Two pistons in tandem close a rotary table's air brake; this is the rear one, which adds its push to the front one and passes air on to it. Distances are forward from the rear cover's stop face, where it rests. The cylinder bore is 124 H8, with a fixed wall from 9 to 15 mm that has a 70 H8 hole and its own O-ring. The front piston's back is at 15.7 mm, and both move 0.6 mm forward. A fixed 55.9 mm guide runs through the middle. Air at 5.5 to 7 bar arrives by slots in the stop face that reach in to 47 mm radius; the space between wall and piston is vented. The yearly need is 1,000.

The piston is a stem that passes the fixed wall and a rim that fills the cylinder. Both sealing diameters are turned from C45 tube in one chucking so that they run true, then blackened and oiled for sliding.

The stem is 69.9 mm across and 8.2 mm long. The rim is 123.9 mm by 7.5 mm, with an O-ring groove 3.2 mm wide. It starts 1.5 mm from the wall, so 0.9 mm is left after the stroke. At 7 bar the net push is π/4 × (124² − 70²) × 0.7 = 5.8 kN.

The rear face is recessed 1 mm inside 112 mm. Air from the slots fills this recess and acts on the face at once, while the outer band is the stop.

A 58 mm bore leaves about 1 mm round the guide for air to flow forward. A slot 6 mm wide and 1.5 mm deep across the stem's end lets it out behind the front piston. With the rim's 0.8 mm lead-in on the stem too, the slot's sharp mouths would reach 0.7 mm past it, and the wall's 2.5 mm O-ring, squeezed by 0.35 mm, could be cut on them as the stem goes in. The stem's lead-in is therefore 2 mm at 45°. The slot's edges then end at 69.9 − 2 × 0.5 = 68.9 mm diameter, inside the ring's 69.9 − 2 × 0.35 = 69.2 mm, so the ring passes over them untouched. At rest the stem's full diameter reaches 13.7 mm, just past the ring's groove, which ends at 13.6 mm.

The part in CadQuery (millimetres):

```python
"""Rear piston.

z = 0 is the stem's front end; z runs backward, to the stop face at 15.7.
The constants ending in _Y are counted backward from the rotary table's face.
"""

import cadquery as cq

RUNNING = 0.1
LEAD_IN = 0.8
GROOVE_W = 3.2
SLIDING = 2.15
BRAKE_Y = 111.5
DISC_T = 0.4
SPACER_T = 0.6
LIFT = 0.3
DISC_GAP = (SPACER_T - DISC_T) / 2
DISC_Y = (BRAKE_Y + DISC_GAP, BRAKE_Y + DISC_GAP + DISC_T + SPACER_T)
CLAMP_Y = DISC_Y[1] + DISC_T
PISTON_Y = CLAMP_Y + LIFT
PISTON_D = 124
PISTON_L = 11
GUIDE_D = 56
STEM_D = 70
STEM_Y, STEM_L, STOP_Y = PISTON_Y + PISTON_L, 8.2, 140
REAR_PISTON_L, REAR_PISTON_GROOVE = STOP_Y - STEM_Y, 10.3
AIRWAY_W = 6
AIRWAY_DEPTH = 1.5
STEM_LEAD_IN = 2  # deeper than the airway, so that the wall's O-ring clears the airway's edges


def rod(d, z0, z1):
    return cq.Workplane("XY", origin=(0, 0, z0)).circle(d / 2).extrude(z1 - z0)


def washer(inner, outer, thick):
    return cq.Workplane("XY").circle(outer / 2).circle(inner / 2).extrude(thick)


stem = rod(STEM_D - RUNNING, 0, STEM_L).faces("<Z").edges().chamfer(STEM_LEAD_IN)
head = rod(PISTON_D - RUNNING, STEM_L, REAR_PISTON_L).faces("<Z").edges().chamfer(LEAD_IN)

piston = (
    stem.union(head)
    .cut(rod(GUIDE_D + 2, 0, REAR_PISTON_L))  # air passes round the guide to the front piston
    .cut(rod(PISTON_D - 12, REAR_PISTON_L - 1, REAR_PISTON_L))
    .cut(washer(PISTON_D - 2 * SLIDING, PISTON_D, GROOVE_W).translate((0, 0, REAR_PISTON_GROOVE)))
    .cut(cq.Workplane("XY").box(PISTON_D, AIRWAY_W, 2 * AIRWAY_DEPTH))
)

result = piston
```
